- Closes the front of a 1,000 V plug: keeps a 12 mm finger off the socket, traps the contact inside, and carries the seal to the receptacle.
- Datum: the nose's tip, x = 0, +x into the plug.
- Nose: 14.6 outside, bore 12.1 at the tip. The joint to it must be watertight and permanent.
- Live socket: front face at x = 3, with a 9.4 bore whose contact must not come out. At least 8 mm from it to the front.
- An 8 mm pin passes through.
- O-ring: 12.5 × 1.5, working in a 15 bore.
- Receptacle when mated: 15 bore to x = −3.4, narrowing to 11.5 at its floor, x = −5.5.
- IP67, −40 to 125 °C, V-0, 200 matings.
- 100,000 a year.

With live metal at x = 3, the front face has to stand at x = −5 to give 8 mm, which leaves 0.5 mm to the receptacle's floor. The 8.4 hole passes the pin and no finger, and is smaller than the contact, so it traps it.

The O-ring sits on a 12.7 seat, 2.2 long. The ring is slightly stretched there, and the 15 mm bore squeezes it by about 24%. A 14.6 flange forms one side of the groove and the nose's own tip the other, so the groove needs no undercut in the mould. In front of the flange the guard tapers to 11, following the receptacle.

It is moulded in glass-filled PA6 V0, to weld to a nose of the same plastic. A pilot with 0.1 mm a side centres it, and a step 1.5 long melts into an ultrasonic weld all round. If that step were only as wide as the nose's bore, 12.1, nothing would melt and the joint would neither seal nor hold. So it is moulded 0.25 mm wider on the diameter, 12.4 across.

CAD program (FreeCAD, mm):

```python
"""Mouth guard. Keeps a finger off the socket and carries the O-ring; x runs from the nose's tip"""

import FreeCAD as App
import Part
from FreeCAD import Vector
from math import radians, tan

DRAFT = 0.5
SLOPE = tan(radians(DRAFT))
PLAY = 0.1  # a side, at the narrow end of a moulded fit
EDGE, BLEND = 0.3, 0.6  # small chamfers and roundings
RING_GROOVE = 2.2
CLEARANCE = 8  # for 1000 V, from the guard's face to live metal
NOSE_L = 13
SLEEVE_D = 11.5
SLEEVE_FRONT = -10
GUARD_D = 14.6
GUARD_FACE_D = 11
GUARD_HOLE = 8.4
GUARD_LAND = 0.8
WELD_L = 1.5
GUARD_SEAT_D = 12.7  # the nose O-ring is stretched on it
FLAT_X = 11.5


def outline(*points):
    """A face with these corners."""
    corners = [Vector(x, 0, z) for x, z in points]
    return Part.Face(Part.makePolygon(corners + corners[:1]))


shear = 0.25  # on the diameter, over the nose's bore

# A pilot centres it in the nose's bore; the step behind is moulded wider by shear, and melts into an ultrasonic weld
hole, ring, bore = GUARD_HOLE / 2, GUARD_SEAT_D / 2, SLEEVE_D / 2 + PLAY + SLOPE * (NOSE_L + FLAT_X)
face, end = NOSE_L + SLEEVE_FRONT - CLEARANCE, NOSE_L + SLEEVE_FRONT - PLAY
profile = outline((end, hole + SLOPE * CLEARANCE), (face + BLEND, hole), (face, hole + EDGE), (face, GUARD_FACE_D / 2),
                  (-RING_GROOVE - GUARD_LAND, GUARD_D / 2), (-RING_GROOVE, GUARD_D / 2), (-RING_GROOVE, ring), (0, ring),
                  (0, bore + shear / 2), (WELD_L, bore + shear / 2 - SLOPE * WELD_L), (WELD_L + EDGE, bore - PLAY), (end, bore - PLAY))

result = profile.revolve(Vector(0, 0, 0), Vector(1, 0, 0), 360)
Part.show(result)
```
